This plate carries the switchgear of a motion machine inside a steel enclosure, 776 × 1,086 mm inside, and is lowered in through a 736 × 1,046 mm opening at the top; three are needed a year. From the enclosure's centre, it is held down by four M8 screws at x ±345, y 205 and −395, and lies flat on the floor, so nothing can be reached from below. It must take six servo drives (80 × 240 mm, needing air between them), six brake units (80 × 70 mm), a 13 kg battery (290 × 190 mm) and 15 smaller units, about 52 kg in all, each held by two M5 screws through 3 mm lugs 9 mm beyond its ends, plus an M5 earth lug and a 160 × 100 mm circuit board on five M3 standoffs.

With no access from below, every unit must screw into the plate itself. I use 8 mm aluminium 5052: an M5 × 10 screw through a 3 mm lug engages 7 mm of thread and stays clear of the enclosure floor. Sheet of 2 or 3 mm would need nuts or inserts.

The plate is 730 × 1,040 mm, which leaves 3 mm on each side in the opening. The six drives stand in one row at 110 mm pitch, so 30 mm of air remains between them. Each brake unit sits straight in front of its drive, 45 mm away, to keep the motor leads short. Most of the other units fill the space behind.

The outline is cut by laser. The 57 M5 and five M3 threads are made on a radial drill, because the middle ones lie up to 365 mm from the nearest edge, further than a common drill press reaches, and four 9 mm holes pass the M8 screws. The plate stays bare, so the earth lug finds clean metal.

CAD program (CadQuery, mm):

```python
"""Chassis plate."""

import cadquery as cq


def corners(x, y):
    return [(x, y), (-x, y), (-x, -y), (x, -y)]


BOTH = (1, -1)
BEARER_Y = 300
CABINET_Y = 95
CABINET_BOLTS = [(x, y - CABINET_Y) for x, y in corners(345, BEARER_Y)]
CHASSIS = (730, 1040)
CHASSIS_T = 8
LUG = 9
DRIVE_X = range(-275, 276, 110)
EARTH_BAR = (14, 200, 18)
SWITCHGEAR = {
    "Servo drive": ((80, 240, 170), [(x, 200) for x in DRIVE_X]),
    "Motion controller": ((150, 120, 90), [(250, -80)]),
    "Settling brake": ((80, 70, 50), [(x, 400) for x in DRIVE_X]),
    "Safety relay": ((90, 110, 115), [(-315, -80)]),
    "Contactor": ((55, 100, 120), [(-237, -80), (-177, -80)]),
    "Control supply": ((85, 125, 130), [(210, -390)]),
    "Mains filter": ((60, 220, 100), [(-200, -330)]),
    "Main isolator": ((72, 90, 80), [(-285, -290)]),
    "Control breaker": ((54, 90, 80), [(-303, -435)]),
    "Deck breaker": ((36, 90, 80), [(-253, -435), (-343, -280)]),
    "Brake chopper": ((50, 240, 90), [(305, -330)]),
    "Battery unit": ((110, 100, 125), [(210, -235)]),
    "Return battery": ((290, 190, 125), [(-8, -295)]),
    "Brake release": ((180, 70, 60), [(78, 2)]),
    "Feed block": ((120, 70, 60), [(-82, 2)]),
    "Earth bar": (EARTH_BAR, [(-345, 380)]),
}
BOARD_AT = (0, -110)
BOARD_HOLES = corners(75, 45) + [(0, 12)]


def lugs(size, at=(0, 0)):
    return [(at[0], at[1] + s * (size[1] / 2 + LUG)) for s in BOTH]


EARTH_STUD = (-315, 490)

holes = [hole for size, places in SWITCHGEAR.values() for at in places for hole in lugs(size, at)]

result = (
    cq.Workplane("XY")
    .box(*CHASSIS, CHASSIS_T, centered=(True, True, False))
    .edges("|Z")
    .fillet(10)
    .faces(">Z")
    .workplane(origin=(0, 0, 0))
    .pushPoints(holes + [EARTH_STUD])
    .hole(5)
    .faces(">Z")
    .workplane(origin=(0, 0, 0))
    .pushPoints([(BOARD_AT[0] + x, BOARD_AT[1] + y) for x, y in BOARD_HOLES])
    .hole(3)
    .faces(">Z")
    .workplane(origin=(0, 0, 0))
    .pushPoints(CABINET_BOLTS)
    .hole(9)
)
```
